Two of these forks and a cross make one universal joint at the end of a motion platform's leg. 2,400 are needed a year.

- Cross kit: cups Ø27 × 21, 81.8 over their backs, held by circlips 1.2 thick, picked from 1.1 to 1.3 to take up the end play. The bare cross measures 74 over its trunnions and must go in before the cups.
- Seat: flat face with a Ø40 × 2.5 recess and four M8 threads, ±28 along the ear axis and ±32 across. Some seats are discs of Ø100 with a central boss, Ø24 × 5 high.
- The mating fork is identical, turned 90°, and swings 40° either way on each axis.
- Ear axis at most 65 mm above the seat.
- Leg force 2.8 kN continuous, 8.4 kN peak, at full swing.
- Indoors; must not rust.

At 2,400 a year a wax die pays, so the fork is investment cast in steel. Only the flange face, spigot, pocket, holes, grooves and bolt seats are machined. Paint protects the rest. The machined faces are bare; where they stay open, at the bolt seats, the ears' mouths and the flange corners that overhang a Ø100 disc, they would rust, so they are coated with wax after assembly.

At 40° one ear takes the sideways part of the leg force. The arms are 35 × 14, with 44.5 mm from ear axis to the root's radius: 8,400 × sin 40° × 44.5 / 1,143 = 210 MPa at peak and 70 at rated force. Once both axes stand at 40°, the crosswise part, half on each arm, adds 8,400 × sin 40° × cos 40° / 2 × 44.5 / 2,858 = 32 MPa and the direct pull 5, which makes 247 at peak. Normalised GE240 yields at 240, so in that steel the fork would miss the peak load at full swing by 3%, with no margin. It is therefore cast in G42CrMo4, quenched and tempered, which yields at 600: 600 / 247 = 2.4 times the peak stress. The heat treatment comes before the machining, so that the bores stay true. The peak with both axes at 40° still needs a test.

The ear axis stands 58 above the seat. At 40° the mating ear hangs 45 below the axis, which leaves about 4.5 over the 8.5 flange. The ears stand 52 apart, less than the cross's 74, so above the axis their insides slope away by 27° to let it swing in. Each circlip groove's outer flank lies 42.1 from the centre, so the clip backs the cup. A Ø26 × 6 pocket clears the boss.

CAD program (build123d, mm):

```python
"""Yoke, cast in G42CrMo4, quenched and tempered before machining; machined faces that stay open are waxed after assembly."""

import math
from build123d import *

UP = (Align.CENTER, Align.CENTER, Align.MIN)
DOWN = (Align.CENTER, Align.CENTER, Align.MAX)
LEAD_IN = 0.5
CLEAR = {3: 3.4, 4: 4.5, 5: 5.5, 6: 6.6, 8: 9, 10: 11, 12: 13.5}  # ISO 273, medium


def corners(x, y):
    return [(x, y), (-x, y), (-x, -y), (x, -y)]


YOKE_H, YOKE_L, YOKE_W, YOKE_T, YOKE_R = 58, 80, 88, 8.5, 12
ARM_W, EAR_D, EAR_IN, EAR_OUT, ROOT_R, BOSS_R, YOKE_EDGE_R = 35, 42, 26, 45, 5, 2, 2
EAR_FLARE = 27  # degrees; above its axis an ear's inside slopes away, so that the cross swings in
YOKE_BOLTS, SPOT_D, SEAT_Z = corners(28, 32), 18, 8
SPIGOT_D = 39.95
SPIGOT_H = 2
CUP_D = 27
CUP_END = 40.9
EAR_BORE = CUP_D - 0.03  # the cups are pressed in
CLIP_T, GROOVE_D, GROOVE_W = 1.2, 28.4, 1.3  # the kit's circlips are picked by thickness to take up the end play
GROOVE_AT = CUP_END + CLIP_T - GROOVE_W  # the groove's outer flank backs the cup
YOKE_ROOM_D, YOKE_ROOM_H = 26, 6  # for the central boss that some seats have
EAR_CHAMFER = 0.8


def half_section(points):
    """A half section, (diameter, height) points, to revolve about Z."""
    with BuildSketch(Plane.XZ) as sketch:
        Polygon(*[(d / 2, z) for d, z in points], align=None)
    return sketch.sketch


def discs(spots, diameter, plane=Plane.XY):
    with BuildSketch(plane) as sketch:
        with Locations(*spots):
            Circle(diameter / 2)
    return sketch.sketch


def trapezium(halves, y0, y1):
    return (-halves[0], y0), (halves[0], y0), (halves[1], y1), (-halves[1], y1)


def yoke_casting():
    """The yoke's faces that stay as cast."""
    with BuildPart() as boss:
        Cylinder(EAR_D / 2 + BOSS_R + 1, 1, align=UP)
        Cylinder(EAR_D / 2, EAR_OUT - YOKE_L / 2 + 1, align=UP)
        fillet(boss.edges().filter_by(GeomType.CIRCLE).filter_by(lambda e: abs(e.radius - EAR_D / 2) < 0.01), BOSS_R)
    with BuildPart() as yoke:
        with BuildSketch(Plane.YZ) as side:
            Rectangle(YOKE_W, YOKE_T, align=(Align.CENTER, Align.MIN))
            Rectangle(ARM_W, YOKE_H, align=(Align.CENTER, Align.MIN))
            with Locations((0, YOKE_H)):
                Circle(EAR_D / 2)
            fillet(side.vertices().filter_by(lambda v: abs(abs(v.X) - ARM_W / 2) < 0.01), ROOT_R)
        extrude(amount=YOKE_L / 2, both=True)
        with BuildSketch(Plane.XZ):
            with Locations((0, YOKE_T)):
                RectangleRounded(2 * EAR_IN, 2 * YOKE_H, ROOT_R, align=(Align.CENTER, Align.MIN))
        extrude(amount=YOKE_W, both=True, mode=Mode.SUBTRACT)
        fillet(yoke.edges().filter_by(Axis.Z).filter_by(lambda e: abs(e.center().Y) > YOKE_W / 2 - 0.01), YOKE_R)
        with Locations(*[Pos(0, 0, YOKE_H) * Rot(0, turn, 0) * Pos(0, 0, YOKE_L / 2 - 1) for turn in (90, -90)]):
            add(boss.part)
        extrude(side.sketch, EAR_OUT + 1, both=True, mode=Mode.INTERSECT)
        with BuildSketch(Plane.XZ):
            Polygon(*trapezium((EAR_IN, EAR_IN + EAR_D * math.tan(math.radians(EAR_FLARE))), YOKE_H, YOKE_H + EAR_D), align=None)
        extrude(amount=YOKE_W, both=True, mode=Mode.SUBTRACT)
        fillet(yoke.edges().filter_by(lambda e: abs(e.center().Z - YOKE_T) < 0.01 and abs(e.center().Y) > YOKE_W / 2 - 0.01), YOKE_EDGE_R)  # runs round the flange and up both arms
    return yoke.part


casting = yoke_casting()
with BuildPart() as ear:
    revolve(half_section([(0, 0), (EAR_BORE, 0), (EAR_BORE, GROOVE_AT), (GROOVE_D, GROOVE_AT), (GROOVE_D, GROOVE_AT + GROOVE_W), (EAR_BORE, GROOVE_AT + GROOVE_W),
                          (EAR_BORE, EAR_OUT - EAR_CHAMFER), (EAR_BORE + 2 * EAR_CHAMFER, EAR_OUT), (0, EAR_OUT)]), Axis.Z)
with BuildPart() as yoke:
    add(casting)
    Cylinder(SPIGOT_D / 2, SPIGOT_H, align=DOWN)
    chamfer(yoke.edges().sort_by(Axis.Z)[0], LEAD_IN)
    with Locations(*[Pos(0, 0, YOKE_H) * Rot(0, turn, 0) for turn in (90, -90)]):
        add(ear.part, mode=Mode.SUBTRACT)
    extrude(discs([(0, 0)], YOKE_ROOM_D, Plane.XY.offset(YOKE_ROOM_H)), -YOKE_H, mode=Mode.SUBTRACT)
    extrude(discs(YOKE_BOLTS, CLEAR[8]), YOKE_T, mode=Mode.SUBTRACT)
    extrude(discs(YOKE_BOLTS, SPOT_D, Plane.XY.offset(SEAT_Z)), ROOT_R, mode=Mode.SUBTRACT)

result = yoke.part
```
